We need a seal between the elbow joint's housing and its plastic lid, against dust and splashing water. The lid comes off for service.

The housing is a Ø117 barrel with a 4 mm wall, cut off at 25° to square. The lid presses with an edge 2 mm wide, along the outside of that wall. When its screws stop on the metal, 1.6 mm is left between rim and lid, measured square to the rim.

Four screws with Ø4 shoulders pass through into ribs 8 mm wide, parallel to the barrel's axis. In the plane of the rim, from that axis, they stand at ±40.6 mm along the slope and ±36.8 across it. Lid pillars of 9 to 10 mm diameter come down round them. Elsewhere inside the rim the room belongs to wires. Quantity: 6,000 a year.

A soft lid can't press hard, so the seal must close at low force. Closed-cell EPDM foam does that and takes up no water. Sheet of 2.5 mm is squeezed to 1.6, or by about a third.

The cut barrel gives an oval rim, 117 × 129 mm, so I cut the gasket flat to that outline on a steel-rule die. No forming is needed. The band is 3.5 mm wide across the short axis and stays on the 4 mm rim.

Four round eyes of Ø10.4 join the band and seal under the lid's pillars. Their holes are 4 mm across the slope, where they hug the screws, and 4.7 along it, because an upright screw cuts a slanted sheet in an oval. That oval is 4.4 mm long and shifts by 1.2 through the sheet's thickness, so the foam gives way by 0.4 mm at each end. The screws pass through the lid, so they can't hold the gasket on the housing before the lid is there. Put them through the lid first and push the eyes onto them: the gasket then stays in place while the lid goes on.

The model, in build123d:

```python
"""Medium lid gasket."""

import math
from types import SimpleNamespace
from build123d import *

MEDIUM_SEAM = SimpleNamespace(name="Medium", r=58.5, width=12, rubber=1, lip=47.5, neck=45, bore=40, teeth=42.5,
                              screw=4, screw_r=52.2, screw_seat=6, screw_length=16, trim=(55, 9.5))
SMALL_SEAM = SimpleNamespace(name="Small", r=45.5, width=9.5, rubber=1.5, collar=8.5, spigot=40.5, bore=37.5, screws=8, screw_z=4.5,
                             head_r=43.85, thread=6.5)
SLIDE_RING = 0.5
BEARING_WIDTH = 7
SEAL_WIDTH = 4
BRIM = 3
CAM_WEB = 4
PLATE, PLATE_PILOT = 7.5, 2  # rear plate
STAR_Z = 3.2
STAR = 2
LINING = 0.5
WASHER = 0.8
STAR_SPRING_Z = STAR_Z + STAR + LINING + WASHER
BOARD_Z, BOARD, READER, READ_GAP, ENCODER = 20, 1.6, 2.5, 0.7, 5
OUTPUT_RING_Z = BOARD_Z + BOARD + READER + READ_GAP
RING_TRAVEL = 1.2  # each way on the cable tube, to set the output encoder's gap; the lengths that make the gap stray by 0.9 in all
GASKET = 2.5
LID_SHOULDER = 4
LID_HOLE = 4.3
BIG_END = SimpleNamespace(name="Arm", journal=25, bearing=37, ring_seat=23.5, washer=35, tube=18, pin_r=28, star_hub=19.5,
                          encoder=38, board=92, standoff_r=39, socket_r=28, notch=42, amps=16, motor_pitch=5, motor_amps=30, lead=2.2,
                          preload_count=3, preload_sheet=0.5, preload_height=2.5, preload_free=2.9, preload_newtons=95,
                          spring_sheet=0.7, spring_free=1.3, spring_fitted=1, spring_newtons=210)


def module(**sizes):
    """A module's sizes, with the stations along its axis that follow from them."""
    m = SimpleNamespace(**sizes)
    m.r = m.seam.r
    m.seat = m.spline_z + m.spline_width + 1 + m.roller_width + BRIM  # the reducer's seat
    m.shaft_z = m.spline_z + 6.5 + CAM_WEB
    m.bearing_z = m.seat + 1.5 + SEAL_WIDTH
    m.stack_z = m.bearing_z + BEARING_WIDTH + 2
    m.rear_z = m.stack_z + m.stack + 1
    m.plate_z = m.rear_z + m.winding
    m.can_z = m.plate_z + PLATE_PILOT
    m.top = m.plate_z + PLATE
    m.nut_z = m.top + STAR_SPRING_Z + m.end.spring_fitted + (m.star_springs - 1) * m.end.spring_sheet
    m.floor = m.seat + 3 * m.screw + 3  # of the room round the motor
    m.flange_z = -m.nose - (m.seam.width if m.seam is SMALL_SEAM else m.seam.width / 2 + SLIDE_RING)
    m.tube_z = m.spline_z - m.flange_web + 1
    m.tube_length = m.top + OUTPUT_RING_Z + ENCODER + RING_TRAVEL - m.tube_z
    return m


MEDIUM = module(
    name="Medium", shell="Medium", seam=MEDIUM_SEAM, end=BIG_END, nose=64.5, branch=61, rim=(35, 25), crown=(65, 11), crotch=2.5,
    lid_round=7, lid_r=52, lid_screws={45: 15, 135: 35, 225: 35, 315: 15},
    wall=4, gusset=56, frame=25, bore=110, ring_pcd=102, race=88, spline=85, spline_pcd=77, pitch_d=63, screw=4, screws=12,
    spline_z=-62, spline_width=10, roller_width=20, ring_screw=30, flange_screw=25, flange_grip=4, flange_web=8,
    journal=30, bearing=42, shaft_seal=37, cam_pcd=25, cam_screw=(3, 8), cam_seal=(35, 42),
    stator=76, air_gap=55, rotor=38, stack=20, winding=5.5, can=92, plate_pcd=84, plate_screw=(3, 12), coil=(0.14, 0.25, 0.35),
    star_springs=1, motor_torque=(1.7, 4.5), gear_torque=(87, 140, 204, 369), rated=128, peak=150, speed=180, reducer_grams=1350, motor_grams=520)


def polar(r, degrees, z=0.0):
    return (r * math.cos(math.radians(degrees)), r * math.sin(math.radians(degrees)), z)


def lid_spots(m):
    return [polar(m.lid_r, turn)[:2] for turn in m.lid_screws]


m = MEDIUM

long = 1 / math.cos(math.radians(m.rim[1]))
spots = [(x * long, y) for x, y in lid_spots(m)]
with BuildPart() as gasket:
    with BuildSketch():
        Ellipse(m.r * long, m.r)
        Ellipse((m.r - 3.5) * long, m.r - 3.5, mode=Mode.SUBTRACT)
        with Locations(*spots):
            Circle(5.2)
            Ellipse(LID_HOLE / 2 * long, LID_SHOULDER / 2, mode=Mode.SUBTRACT)
    extrude(amount=GASKET)

result = gasket.part
```
